Needed: the piece that turns a piston's stroke into the motion of three gripper jaws, 2,000 a year. Datum: the front face of the wall between cylinder and jaw chamber, where the piece rests when shut. Forward is positive; mm.

- Stroke 5.1 forward; 435 N closing, 483 N opening, 60 cycles a minute, greased.
- Wall: 10 mm guide bore with a lip seal, its front mouth chamfered 1 mm; the piece enters from the front.
- Piston: 10 mm pilot, seat at -13.2; an M5 bolt reaches 6 into the piece.
- Chamber: three arms 14 wide within a 26 circle, corners 3, crotches 2; cover at +12.7.
- Jaws, 120° apart, in line with the arms: each has a T-head 7.98 wide and 2.5 thick on a web 4 wide and 2.7 long. The head's outer face slopes 40° from the axis, inward going forward, and meets the datum plane at radius 11.2. The jaws start at +3.
- Notches in the heads let the piece in from the front.

Head and rod are one piece of C45, so no joint lies between wedge and guide. It is turned, the arms and slots are milled, and it is hardened for the sliding hooks. The stem is ground to 9.94 mm and hard chromed to 9.97 for bore and seal.

The head has three arms, 13 mm wide within 25 mm, which clears the chamber by 0.5 mm at the arms' sides and ends and by about 0.2 mm in the crotches. It is 7 mm thick, so after the 5.1 mm stroke it stays 0.6 mm short of the cover.

Each arm has a T-slot 8.4 mm wide and 3 mm deep under a 2.5 mm lip. The lip's inner face pulls the jaw shut and its outer face pushes it open, with 0.2 mm of play. The throat is 4.4 mm wide and flares at its lower end, where the jaw's web enters; the lips' ends are chamfered.

The stem is 13.2 mm long, with a 30° lead-in for the seal, a round grinding relief at the shoulder and a blind M5 thread.

CAD program (CadQuery, mm):

```python
"""Wedge cam. Origin in the shoulder; the stem points to -Z."""

import math
import cadquery as cq

M5 = (5, 0.8, 5.5)
DRILL_POINT = 140
CHROME = 0.015  # on the cam's stem
SEAL_LEAD = 30  # angle of the lead-ins that a seal passes
JAWS = 3
ROD_D = 10
JAW_W = 7.98
WEDGE_ANGLE, HOOK_R = 40, 11.2  # slope from the axis; radius of the pulling face at the cam's shoulder
SLOPE = math.tan(math.radians(WEDGE_ANGLE))
HOOK_GAP = 2.7
WEB_W = 4
HOOK_PLAY, HOOK_SIDE_PLAY, TEE_DEPTH = 0.2, 0.4, 3  # the hooks are milled to size and run as hardened
LIP_T, TEE_W, THROAT_W = HOOK_GAP - HOOK_PLAY, round(JAW_W + HOOK_SIDE_PLAY, 1), WEB_W + HOOK_SIDE_PLAY
CAM_D, CAM_T, ARM_W, ARM_CORNER, ARM_CROTCH = 25, 7, 13, 2.5, 4.5
LIP_LEAD, THROAT_LEAD, THROAT_FLARE = 0.5, 1.5, 15  # chamfer of the lips' ends; length and angle of the throat's lead-in
STEM_PLAY, STEM_L, STEM_LEAD = 0.03, 13.2, 0.6
STEM_D = ROD_D - STEM_PLAY - 2 * CHROME  # as ground
STEM_RELIEF_D, STEM_RELIEF_R, STEM_TAPPED, STEM_DRILLED = 9.5, 0.5, 7.5, 9.4
STEM_RISE = STEM_LEAD * math.tan(math.radians(SEAL_LEAD))


def wedge_plane(x, z):
    """The wedge's slope through (x, z); its normal points outward and forward, its X down the slope."""
    return cq.Plane(origin=(x, 0, z), xDir=(SLOPE, 0, -1), normal=(1, 0, SLOPE))


CAM_WEDGE = wedge_plane(HOOK_R, 0)


def point_length(d):
    """Height of the cone that a drill leaves."""
    return d / 2 / math.tan(math.radians(DRILL_POINT / 2))


def half_section(points):
    """The outline through (radius, z) points, to be revolved about Z."""
    return cq.Workplane("XZ").polyline(points).close()


def tapped_hole(thread, tapped, drilled):
    """The room of a blind, countersunk, tapped hole that goes down from z = 0."""
    d, pitch, sink = thread
    core = d - pitch
    return half_section([(0, 0), (sink / 2, 0), (d / 2, (d - sink) / 2), (d / 2, -tapped), (core / 2, -tapped),
                         (core / 2, -drilled), (0, -drilled - point_length(core))]).revolve()


def three_arms(d, width, corner, crotch, height):
    """The cam's head: three arms within a circle."""
    arm = cq.Workplane("XY").box(d, width, height, centered=(False, True, False))
    arms = arm
    for i in range(1, JAWS):
        arms = arms.union(arm.rotate((0, 0, 0), (0, 0, 1), i * 360 / JAWS))
    # The cylinder's seam lies between two arms
    disc = cq.Workplane("XY").circle(d / 2).extrude(height).rotate((0, 0, 0), (0, 0, 1), 180)
    arms = arms.intersect(disc)
    arms = arms.edges("|Z").filter(lambda e: math.hypot(e.Center().x, e.Center().y) > 0.4 * d).fillet(corner)
    return arms.edges("|Z").filter(lambda e: math.hypot(e.Center().x, e.Center().y) < 0.4 * d).fillet(crotch)


rim, stem, relief = CAM_D / 2, STEM_D / 2, STEM_RELIEF_D / 2 + STEM_RELIEF_R
flared = THROAT_W / 2 + 2 * THROAT_LEAD * math.tan(math.radians(THROAT_FLARE))
throat = (
    cq.Workplane(CAM_WEDGE)
    .polyline([(-rim, -THROAT_W / 2), (-THROAT_LEAD, -THROAT_W / 2), (THROAT_LEAD, -flared),
               (THROAT_LEAD, flared), (-THROAT_LEAD, THROAT_W / 2), (-rim, THROAT_W / 2)])
    .close()
    .extrude(LIP_T)
)

cam = three_arms(CAM_D, ARM_W, ARM_CORNER, ARM_CROTCH, CAM_T)
cam = cam.cut(half_section([(rim - LIP_LEAD, 0), (rim + LIP_LEAD, 0), (rim + LIP_LEAD, 2 * LIP_LEAD)]).revolve())

# Each arm has a slanted face that pushes its jaw open, and under it a T-slot that pulls it shut
tee = cq.Workplane(CAM_WEDGE).rect(CAM_D, TEE_W).extrude(-TEE_DEPTH)
front = cq.Workplane(CAM_WEDGE).workplane(offset=LIP_T).rect(CAM_D, CAM_D).extrude(CAM_T)
for i in range(JAWS):
    for room in (tee, throat, front):
        cam = cam.cut(room.rotate((0, 0, 0), (0, 0, 1), i * 360 / JAWS))

# The stem is the piston rod: lead-in for the seal, relief for the grinding wheel
relief_end = -STEM_RELIEF_R - math.sqrt(STEM_RELIEF_R**2 - (relief - stem) ** 2)
rod = (
    cq.Workplane("XZ")
    .moveTo(0, 0)
    .lineTo(0, -STEM_L)
    .lineTo(stem - STEM_RISE, -STEM_L)
    .lineTo(stem, STEM_LEAD - STEM_L)
    .lineTo(stem, relief_end)
    .threePointArc((relief - STEM_RELIEF_R, -STEM_RELIEF_R), (relief, 0))
    .close()
    .revolve()
)
hole = tapped_hole(M5, STEM_TAPPED, STEM_DRILLED).rotate((0, 0, 0), (1, 0, 0), 180).translate((0, 0, -STEM_L))

result = cam.union(rod).cut(hole)
```
